- 18,000 a year: each instrument has 18 in identical air cylinders. Most push plungers in a test pouch; others pinch channels or move a magnet.
- Cylinder: a greased 7 mm bore in aluminium, 24 mm deep. All depths count from its mouth, where the air enters.
- A fixed ring with a 5.5 mm hole fills the first 1.5 mm, and is the rest stop. The bore's floor limits the part to 10 mm of travel.
- A steel rod, 3 mm in diameter, moves with the part and leaves through a 3.2 mm hole in the floor. At rest its rear end lies at 8 mm.
- A return spring, 6.6 mm outside and of 0.5 mm wire, stands on the floor. It must be 18.5 mm long at rest (3.6 N) and 8.5 mm at full travel (6.5 N).
- Seal: O-ring 5.2 × 1 mm, with up to 1.7 N of drag.
- At 3.5 bar the rod must still push with 3 N after 10 mm.

Air has to drive a rod 10 mm against a spring, in a bore only 7 mm wide. At 3.5 bar the thrust is 0.35 × 38.5 = 13.5 N. Less 1.7 N of drag and 6.5 N of spring, 5.3 N remain at the end, against the 3 N asked.

At 18,000 a year the part should leave the lathe finished. Brass C360 cuts cleanly at speed, and every surface is round about one axis, so one chucking makes it all.

- **Length:** 12.5 mm. The stem's end meets the bore's floor after exactly 10 mm.
- **Head:** 6.9 mm in diameter and 4 mm long, with 1.25 mm of metal either side of the seal groove.
- **Groove:** 5.22 mm at its root and 1.5 mm wide. The 1 mm ring has 0.89 mm of room, a squeeze of 11%, which keeps drag low.
- **Stem:** 5.2 mm, which centres the spring with 0.2 mm of play all round.
- **Rod seat:** 2.98 mm in diameter and 6 mm deep. The rod is pressed to its floor, which sets its reach.

CAD program (FreeCAD, mm):

```python
"""Piston. z starts at the head's face, which lies 1.5 mm deep in the bore at rest, and points to the bore's floor."""

import FreeCAD as App
import Part
from FreeCAD import Vector

BORE = 7
BORE_L = 24
ROD_D = 3
STROKE = 10
HEAD_L, STEM_D, ROD_SEAT, KEEPER = 4, 5.2, 6, (BORE + 0.08, 5.5, 1.5)  # keeper: outside, bore, length
RING_GROOVE = (5.22, 1.5)
PISTON_L = BORE_L - KEEPER[2] - STROKE


def turned(*profile):
    """A solid of revolution about z, from (radius, z) corners."""
    points = [Vector(x, 0, z) for x, z in profile]
    face = Part.Face(Part.makePolygon(points + points[:1]))
    return face.revolve(Vector(0, 0, 0), Vector(0, 0, 1), 360)


r, stem, end = BORE / 2 - 0.05, STEM_D / 2, PISTON_L
root, z0, z1 = RING_GROOVE[0] / 2, (HEAD_L - RING_GROOVE[1]) / 2, (HEAD_L + RING_GROOVE[1]) / 2
seat = ROD_D / 2 - 0.01

result = turned((0, 0), (r, 0), (r, z0), (root, z0), (root, z1), (r, z1), (r, HEAD_L), (stem, HEAD_L),
                (stem, end - 0.3), (stem - 0.3, end), (seat, end), (seat, end - ROD_SEAT), (0, end - ROD_SEAT))
Part.show(result)
```
